A glazed instrument door is held shut by two pot magnets on the cabinet's rim. Each needs a mount that also takes the door's landing; 120 a year.

Zero is the rim's face, where an M5 thread waits on the axis. The magnet is 32 mm across and 8 high, countersunk for M5. The door carries a steel disc, 36 mm across, at the bottom of a 43 mm pocket. With the door shut the disc's face must stand at 14 mm.

Touching the disc, a magnet pulls 72 N; through 1 mm of air it pulls about 16. The door's seal pushes back with some 11 N at the magnets. A hand should open the door with 10 to 30 N. It is shut many times a day and wiped with alcohol.

Two magnets in contact would hold 144 N, far too much for a hand. At 1 mm they hold 32 N, three times the seal's push, and about 21 N opens the door. So the magnet is sunk 1 mm below the collar's face, and the plastic, not the magnet, meets the disc.

The collar is 14 mm high, as the door's position asks. A pocket 9 mm deep takes the 8 mm magnet and leaves a 5 mm floor. The pocket is 32.1 mm wide, so the magnet drops in without play that shows. One M5 screw through magnet and floor holds both.

An outside diameter of 38 mm leaves a wall of almost 3 mm round the magnet and 2.5 mm of air to the door's pocket. A 1 mm chamfer guides the door over it. Acetal takes the repeated landing quietly. It is turned, bored and parted off from bar.

The model, in build123d:

```python
"""Magnet collar."""

from build123d import *

CLEAR_M5 = 5.5
COLLAR_D, COLLAR_H, COLLAR_EDGE, MAGNET_D, MAGNET_H = 38, 14, 1, 32, 8
MAGNET_SUNK = 1  # this gap brings a magnet's 72 N down to about 16: the two hold three times what the seal pushes, and a hand opens them
MAGNET_CUP = MAGNET_D + 0.1
LOW = (Align.CENTER, Align.CENTER, Align.MIN)

with BuildPart() as collar:
    Cylinder(COLLAR_D / 2, COLLAR_H, align=LOW)
    chamfer(collar.edges().group_by(Axis.Z)[-1], COLLAR_EDGE)
    with Locations((0, 0, COLLAR_H)):
        CounterBoreHole(CLEAR_M5 / 2, MAGNET_CUP / 2, MAGNET_H + MAGNET_SUNK, COLLAR_H)

result = collar.part
```
